This link joins the shoulder and elbow of a welding robot. Datum: shoulder axis y, with z toward the elbow axis at z = 780; angles run from +x toward +z.

- Shoulder reducer: turning output 182 mm across, face at y = −168. Twelve M12: radius 72 at −17°, 0° and 17°, and radius 50 at 0°, about 90°, 210° and 330°. Pin 10 mm, radius 66, 30°. Its fixed nose, 206 mm across, reaches y = −163. Old grease leaves the output's face at radius 66, −90°. The turret's ring round the reducer, 270 mm across, and the heads of the case screws reach y = −130.
- Elbow reducer: output 140 mm, face at y = −135. Six M14 at radius 52, 0° and ±33° about 0° and 180°. Pin 10 mm, radius 50, −90°. Fixed nose 158 mm, to y = −130. Grease outlet at radius 50, 90°. Heads of the case screws, on a 175 mm circle, to y = −111.
- Shoulder stop pads: 36 mm, radius 160, y −86 to −105.
- Elbow striker: 20 mm pin, radius 118, −123°.
- A 28 mm conduit runs from end to end, in two clamps that each have two M5 threads, 26 mm apart.
- Peak torque 2,695 N m at the shoulder, 1,029 N m at the elbow.
- Spatter; 1,000 a year.

Stiffness matters more than strength here, so I choose ductile iron. It is sand cast round a core, because the conduit needs a hollow arm and 1,000 a year suits foundry patterns.

The middle is a closed box with 9 mm walls, about 150 mm fore and aft and 83 to 95 mm across. Even with the full shoulder peak it carries about 2,695,000 / 145,000 = 19 MPa. The closed section also resists the twist from a load that hangs to one side. Windows near both hubs let the conduit in and out, and two pairs of screw holes hold its clamps.

Each hub is bored clear of the reducer's fixed nose and ends in a 3 mm deep seat that centres the output. Hub faces have 3 mm of casting stock. A cast lug, 50 mm wide, meets the shoulder pads, and a reamed hole takes the elbow's striker.

The model, in FreeCAD:

```python
"""Lower arm."""

import math

import FreeCAD as App
import Part
from FreeCAD import Vector

ARM_LENGTH = 780  # axis 2 to axis 3
Y = Vector(0, 1, 0)
ARM_TOP = Vector(0, 0, ARM_LENGTH)  # in the lower arm's frame: origin on axis 2, z along the arm
SIDE = App.Placement(Vector(0, 0, 0), App.Rotation(Vector(1, 0, 0), 90))  # sketches in x and z; heights run toward -y
END = App.Placement(Vector(0, 0, 0), App.Rotation(Vector(1, 1, 1), 120))  # sketches in y and z; heights run toward +x
STOCK = 3  # machining stock on sand castings


def outline(circles, height=0.0, grow=0.0):
    """A closed outline, anticlockwise, as a belt round circles (u, v, r); r < 0 is a hollow."""
    discs = [(Vector(u, v, height), r + grow) for u, v, r in circles]
    following = discs[1:] + discs[:1]
    turns = []
    for (a, ra), (b, rb) in zip(discs, following):
        turns.append(math.atan2(b.y - a.y, b.x - a.x) - math.acos((ra - rb) / (b - a).Length))
    edges = []
    for k, (centre, r) in enumerate(discs):
        arrive, leave = turns[k - 1], turns[k]
        if r > 0:
            sweep = (leave - arrive) % (2 * math.pi)
        else:
            sweep = -((arrive - leave) % (2 * math.pi))
        start, middle, end = [centre + Vector(math.cos(t), math.sin(t), 0) * r for t in (arrive, arrive + sweep / 2, leave)]
        b, rb = following[k]
        edges.append(Part.Arc(start, middle, end).toShape())
        edges.append(Part.LineSegment(end, b + Vector(math.cos(leave), math.sin(leave), 0) * rb).toShape())
    return Part.Wire(edges)


def oblong(u0, u1, v0, v1, r):
    return [(u0 + r, v0 + r, r), (u1 - r, v0 + r, r), (u1 - r, v1 - r, r), (u0 + r, v1 - r, r)]


def pillow(circles, levels):
    """An outline in y and z lofted through levels (height, grow): drafted pads."""
    solid = Part.makeLoft([outline(circles, h, grow) for h, grow in levels], True, True)
    solid.Placement = END
    return solid


def slab(circles, h0, h1):
    solid = Part.Face(outline(circles, h0)).extrude(Vector(0, 0, h1 - h0))
    solid.Placement = SIDE
    return solid


def polar(centre, radius, angle):
    a = math.radians(angle)
    return centre + Vector(math.cos(a), 0, math.sin(a)) * radius


def section(z, y0, y1, half, slope):
    """The outline across the arm at z: y0 to y1, half to each side of x = 0, nearly square. Both halves lean in from the middle by slope, the draft."""
    y, wide = (y0 + y1) / 2, (y1 - y0) / 2
    lean = min(slope * half, 0.6 * wide)
    fine = []
    for k in range(401):
        t = k * math.pi / 400
        rise = abs(math.sin(t)) ** (2 / 7) if 0 < k < 400 else 0
        across = math.copysign(abs(math.cos(t)) ** (2 / 7), math.cos(t))
        fine.append(Vector(-half * rise, y + (wide - lean * rise) * across, z))
    run = [0]
    for a, b in zip(fine, fine[1:]):
        run.append(run[-1] + (b - a).Length)

    # points at even steps along the curve
    step, i = run[-1] / 12, 0
    points = [fine[0]]
    for k in range(1, 12):
        s = step * k
        while run[i + 1] <= s:
            i += 1
        points.append(fine[i] + (fine[i + 1] - fine[i]) * ((s - run[i]) / (run[i + 1] - run[i])))
    points.append(fine[-1])

    # poles of the cubic spline through the points, with the end tangents given
    pull = step / math.hypot(half, lean) / 3
    poles = [points[0], points[0] + Vector(-half, -lean, 0) * pull, *points[1:-1], points[-1] - Vector(half, -lean, 0) * pull, points[-1]]
    for _ in range(40):
        for k in range(1, 12):
            before = 1 / 4 if k == 1 else 1 / 6
            after = 1 / 4 if k == 11 else 1 / 6
            poles[k + 1] = (points[k] - poles[k] * before - poles[k + 2] * after) * (1 / (1 - before - after))

    edges = []
    for side in (poles, [Vector(-p.x, p.y, p.z) for p in reversed(poles)]):
        curve = Part.BSplineCurve()
        curve.buildFromPolesMultsKnots(side, [4] + [1] * 11 + [4], [float(k) for k in range(13)], False, 3)
        edges.append(curve.toShape())
    return Part.Wire(edges)


def rounded(row, depth):
    """Rows that close an end over depth as a barrel about y."""
    z, y0, y1, half = row
    return [(z + depth * (1 - math.sqrt(1 - f * f)), y0, y1, half * f) for f in (0.12, 0.2, 0.3, 0.4, 0.5, 0.6, 0.7, 0.8, 0.87, 0.93, 0.97, 0.99, 1)]


def even(rows):
    """Rows at even steps, on curves that pass through the given ones and never overshoot them: a loft through uneven sections bulges."""
    steps = [math.hypot(b[0] - a[0], max(abs(v - u) for u, v in zip(a[1:], b[1:]))) for a, b in zip(rows, rows[1:])]
    rates = [[(v - u) / h for u, v in zip(a, b)] for a, b, h in zip(rows, rows[1:], steps)]
    slopes = [rates[0], *([2 * p * q / (p + q) if p * q > 0 else 0 for p, q in zip(a, b)] for a, b in zip(rates, rates[1:])), rates[-1]]
    out, count = [], min(max(round(sum(steps) / 15), 20), 40)
    for i in range(count):
        s, k = i * sum(steps) / (count - 1), 0
        while k < len(steps) - 1 and s > steps[k]:
            s, k = s - steps[k], k + 1
        t, h = s / steps[k], steps[k]
        out.append([(1 + 2 * t) * (1 - t) ** 2 * a + t * (1 - t) ** 2 * h * p + t * t * (3 - 2 * t) * b + t * t * (t - 1) * h * q
                    for a, b, p, q in zip(rows[k], rows[k + 1], slopes[k], slopes[k + 1])])
    return out


def inside_rows(rows, wall, past):
    """Rows of the room inside, which runs past both open ends."""
    out = []
    for k, (z, y0, y1, half) in enumerate(rows):
        a, b = rows[max(k - 1, 0)], rows[min(k + 1, len(rows) - 1)]
        t0, t1, t2 = [wall * math.hypot(1, (b[i] - a[i]) / (b[0] - a[0])) for i in (1, 2, 3)]
        out.append((z, y0 + t0, y1 - t1, half - t2))
    out[0] = (out[0][0] - past, *out[0][1:])
    out[-1] = (out[-1][0] + past, *out[-1][1:])
    return out


def body(rows, draft=1.5):
    """A smooth solid along the arm through rows (z, y0, y1, half)."""
    rows = even(rows)
    sections = []
    for k, row in enumerate(rows):
        a, b = rows[max(k - 1, 0)], rows[min(k + 1, len(rows) - 1)]
        steep = min(math.hypot(1, max(abs(b[1] - a[1]), abs(b[2] - a[2])) / (b[0] - a[0])), 4)
        sections.append(section(*row, math.tan(math.radians(draft)) * steep))
    return Part.makeLoft(sections, True, False, False, 8)


def hole(at, axis, d, depth):
    return Part.makeCylinder(d / 2, depth, at, axis * -1)


def bore(at, d, depth, lead=0.5):
    """A bore that opens toward +y; lead: its lead-in chamfer."""
    return hole(at, Y, d, depth).fuse(Part.makeCone(d / 2 + lead, d / 2, lead, at, Y * -1))


def clearance(bolts):
    spots, size, grip = bolts
    return [hole(p - Y * grip, Y * -1, CLEARANCE[size], grip) for p in spots]


def counterbores(bolts, d, depth):
    spots, size, grip = bolts
    return [hole(p - Y * (grip + depth), Y * -1, d, depth) for p in spots]


def zero_mark(centre, r0, r1):
    return slab([(r0, centre.z, MARK_W / 2), (r1, centre.z, MARK_W / 2)], -centre.y - 1, -centre.y + MARK_DEPTH)


CLEARANCE = {5: 5.5, 12: 13.5, 14: 15.5}
DOWEL_D = 10
DOWEL_TIGHT = 0.01
MARK_W, MARK_DEPTH = 2, 1
STOP_HOLE = 19.97
PLUG_THREAD = (10, 1)

DRIVE2_Y = -93
HUB2_D, HUB2_IN, HUB2_OUT = 244, -133, -205
HUB3_D, HUB3_IN, HUB3_OUT = 176, -120, -160
ARM_WALL = 9
ARM_SHAPE = [(-HUB2_D / 2, -213, -124, HUB2_D / 2), (15, -215, -124, 121), (70, -228, -127, 114), (135, -258, -150, 99), (200, -286, -187, 87), (255, -303, -206, 80), (320, -310, -215, 76), (390, -308, -217, 75),
             (450, -299, -213, 75), (525, -279, -196, 75), (585, -254, -172, 76), (640, -229, -145, 79), (700, -203, -116, 84), (765, -183, -112, 88), (ARM_LENGTH + HUB3_D / 2, -178, -112, HUB3_D / 2)]
LOW_WINDOW = [(0, -30, 138), (0, 188, 44)]
TOP_WINDOW = [(0, 645, 48), (107, 738, -30), (100, 790, 16), (100, 880, 10), (-100, 880, 10), (-100, 790, 16), (-107, 738, -30)]
CLAMP_SEATS = [(-320, -289, 267), (-289, -255, 539)]  # y outside, y inside, z
CLAMP_PITCH = 26
# bolts: spots on the tapped piece, size, grip (what the head clamps)
CLAMP_BOLTS = [([Vector(x * CLAMP_PITCH / 2, inside, z) for x in (-1, 1)], 5, 29) for _, inside, z in CLAMP_SEATS]
LUG2_Z0, LUG2_Z1, LUG2_Y, LUG2_W = 141, 178, -89, 50
DRIVE3_Y = -79
HUB2_FLOOR, HUB3_FLOOR = DRIVE2_Y - 75, DRIVE3_Y - 56
HUB2_CENTRE, HUB3_CENTRE = Y * HUB2_FLOOR, ARM_TOP + Y * HUB3_FLOOR
HUB2_BOLTS = ([polar(HUB2_CENTRE, r, a + b) for a in (90, 210, 330) for r, b in ((72, -17), (72, 0), (72, 17), (50, 0))], 12, 35)
HUB3_BOLTS = ([polar(HUB3_CENTRE, 52, a + b) for a in (0, 180) for b in (-33, 0, 33)], 14, 23)
STOP3_R = 118
STOP3 = polar(ARM_TOP + Y * HUB3_IN, STOP3_R, -123)
ARM_DOWELS = [polar(HUB2_CENTRE, 66, 30), polar(HUB3_CENTRE, 50, -90)]
DRAIN2 = polar(Y * (HUB2_OUT + 2), 66, -90)
DRAIN3 = polar(ARM_TOP + Y * (HUB3_OUT + 2), 50, 90)
HUB2_ROOM_D, HUB3_ROOM_D = 208 + 2, 160 + 2

# the skin, with its pads and lugs
skin = body(rounded(ARM_SHAPE[0], HUB2_D / 2) + ARM_SHAPE[1:-1] + rounded(ARM_SHAPE[-1], -HUB3_D / 2)[::-1])
pads = [pillow(oblong(outside, inside, z - 10, z + 10, 3), [(-23, -0.7), (0, 0), (23, -0.7)]) for outside, inside, z in CLAMP_SEATS]
pads.append(pillow(oblong(-185, LUG2_Y, LUG2_Z0, LUG2_Z1, 5), [(-LUG2_W / 2, -0.7), (0, 0), (LUG2_W / 2, -0.7)]))
pads.append(pillow(oblong(-150, HUB3_IN + STOCK, STOP3.z - 17, STOP3.z + 15, 3), [(STOP3.x - 17, -1), (0, 1), (6, 0)]))
skin = skin.multiFuse(pads).removeSplitter()

# the room inside and its windows
rooms = body(inside_rows(ARM_SHAPE[3:12], ARM_WALL, 2))
rooms = rooms.cut([Part.makeBox(60, inside + 340, 24, Vector(-30, -340, z - 12)) for _, inside, z in CLAMP_SEATS])
low_window = slab(LOW_WINDOW, -HUB2_OUT, 320)
top_window = slab(TOP_WINDOW, -HUB3_OUT, 270)
top_window = top_window.cut(Part.makeBox(140, 30 - HUB3_OUT, ARM_SHAPE[11][0] - 580, Vector(-70, HUB3_OUT - 30, 580)))
rooms = rooms.multiFuse([low_window, top_window]).removeSplitter()
arm = skin.cut(rooms).removeSplitter()

# hub faces
arm = arm.cut([
    Part.makeCylinder(256 / 2, 22, Y * HUB2_IN, Y),
    Part.makeCylinder(276 / 2, 22, ARM_TOP + Y * HUB3_IN, Y),
]).removeSplitter()

# hub rooms, seats and spotfaces
tools = [
    bore(Y * HUB2_IN, HUB2_ROOM_D, HUB2_IN - HUB2_FLOOR - 3),
    bore(Y * (HUB2_FLOOR + 3), 182, 3),
    bore(ARM_TOP + Y * HUB3_IN, HUB3_ROOM_D, HUB3_IN - HUB3_FLOOR - 3),
    bore(ARM_TOP + Y * (HUB3_FLOOR + 3), 140, 3),
]
tools += counterbores(HUB2_BOLTS, 20, 3) + counterbores(HUB3_BOLTS, 24, 3)
tools += [hole(p - Y * 3, Y * -1, 20, 3) for p in (DRAIN2, DRAIN3)]
for bolts in CLAMP_BOLTS:
    tools += counterbores(bolts, 10, 6)
arm = arm.cut(tools).removeSplitter()

# holes and marks
tools = [hole(STOP3, Y, STOP_HOLE, 30 + 1)]
tools += [hole(centre, Y, 30, 0.5) for centre in (HUB2_CENTRE, HUB3_CENTRE)]  # run-out of the wheel that grinds the seat's floor
for bolts in (HUB2_BOLTS, HUB3_BOLTS, *CLAMP_BOLTS):
    tools += clearance(bolts)
size, pitch = PLUG_THREAD
tools += [hole(p, Y * -1, size, floor - p.y + 2 * pitch) for p, floor in ((DRAIN2, HUB2_FLOOR), (DRAIN3, HUB3_FLOOR))]
tools += [hole(p, Y, DOWEL_D - DOWEL_TIGHT, DOWEL_D + 1) for p in ARM_DOWELS]
tools.append(zero_mark(Y * HUB2_IN, HUB2_ROOM_D / 2 - 1, HUB2_D / 2 + 1))
tools.append(zero_mark(ARM_TOP + Y * HUB3_IN, HUB3_ROOM_D / 2 - 1, HUB3_D / 2 + 1))
arm = arm.cut(tools).removeSplitter()

result = arm
Part.show(result)
```
